- Purpose: to carry a stool's seat spindle across the opening of a round frame, and let it be wound up and down by hand.
- Datum: the spindle's axis and the frame's top face.
- Two frame rails, 25 mm thick, face each other at x = ±65 mm. Each has a housing 12 mm deep from the top, reaching x = 84, 72 mm wide, with 4 mm corner radii.
- The spindle has one right-hand start: 42 mm outside, 34 mm root, pitch 8 mm, 60° between flanks, 1 mm flat at the root.
- At the seat's highest setting, the thread's lower end is 40 mm below the frame's top. The user needs to see when that limit is passed.
- At the lowest setting a flat plate under the seat lands on top.
- Loads: 1,600 N straight down; or 1,100 N down with 655 N sideways, and up to 900 N on one end.
- Room humidity of 40 to 60%; the spindle may swell by 0.34 mm.
- 120 a year.

A wooden thread needs a hard, close-grained wood, so this is a beech block with the grain along its length. It is routed, then bored and threaded on the lathe.

It is 40 mm deep, so the spindle's thread disappears from its underside just as the highest setting is passed. The top is flush with the frame and gives the plate a flat landing.

Only the top 12 mm runs on into the housings, with 0.2 mm of play. At that step 900 N × 9.5 mm on 1,720 mm³ is 5 MPa. The thread is cut to 43 mm, leaving 14 mm of wood on each side; there 1,600 N bends the block at about 8 MPa.

The thread has 0.5 mm of play a side, enough for the swelling. Wide chamfers at both ends of the bore lead the spindle in and take away the fragile first turns. A leaning sitter may still bed in the end turns, which a test must show.

The model, in CadQuery:

```python
"""Nut bridge.

The origin is on the spindle's axis at the block's underside, 40 mm below the frame's top; Z points up.
FRAME_TOP and SHOULDER_Z, the lower end of the spindle's thread as drawn, are heights above the floor.
"""

from math import radians, tan
import cadquery as cq

FIT = 0.2
FRAME_TOP = 365
OPENING = 130
BRIDGE_L, BRIDGE_W = 168, 72
NUT_L, BRIDGE_LAP = 40, 12  # its depth, and that of the ends which lie in the side rails
HOUSING_R = 4  # corners of the bridge's housings
THREAD_D, THREAD_DEPTH, PITCH, THREAD_ANGLE = 42, 4, 8, 60
ROOT_W = 1
THREAD_PLAY, WAX = 0.5, 0.02  # a side; the film on the flanks that bear
SHOULDER_Z = 247
NECK_D = 33.5
NUT_Z = FRAME_TOP - NUT_L
THREAD_CHAMFER = (THREAD_D - NECK_D) / 2
ROOT_R = THREAD_D / 2 - THREAD_DEPTH
BACKLASH = 2 * THREAD_PLAY * tan(radians(THREAD_ANGLE / 2))
NUT_START = (SHOULDER_Z + PITCH / 2 + BACKLASH / 2 - WAX - NUT_Z) % PITCH  # the seat's weight lays flank on flank


def thread_groove(section, start, turns):
    """A section in the XZ plane, wound about Z from the height start; one solid a turn."""
    helix = cq.Wire.makeHelix(PITCH, PITCH, ROOT_R)
    turn = cq.Workplane("XZ").polyline(section).close().sweep(helix, isFrenet=True)
    return [turn.translate((0, 0, start + k * PITCH)) for k in range(turns)]


def nut_groove_width(r):
    """The spindle's ridge at the radius r, with its play."""
    return PITCH - ROOT_W + BACKLASH - 2 * (r - ROOT_R) * tan(radians(THREAD_ANGLE / 2))


inner, outer = ROOT_R + THREAD_PLAY / 2, THREAD_D / 2 + THREAD_PLAY
section = [(r, side * nut_groove_width(r) / 2) for r, side in ((inner, -1), (outer, -1), (outer, 1), (inner, 1))]
grooves = thread_groove(section, NUT_START - 2 * PITCH, NUT_L // PITCH + 3)

ends = (
    cq.Workplane("XY", origin=(0, 0, NUT_L - BRIDGE_LAP))
    .box(BRIDGE_L - FIT, BRIDGE_W - FIT, BRIDGE_LAP, centered=(True, True, False))
    .edges("|Z")
    .fillet(HOUSING_R)
)
bridge = (
    cq.Workplane("XY")
    .box(OPENING - FIT, BRIDGE_W - FIT, NUT_L, centered=(True, True, False))
    .union(ends)
    .cut(cq.Workplane("XY").circle(ROOT_R + THREAD_PLAY).extrude(NUT_L))
    .edges(cq.selectors.RadiusNthSelector(-1))
    .chamfer(THREAD_CHAMFER)
)
for groove in grooves:
    bridge = bridge.cut(groove)

result = bridge
```
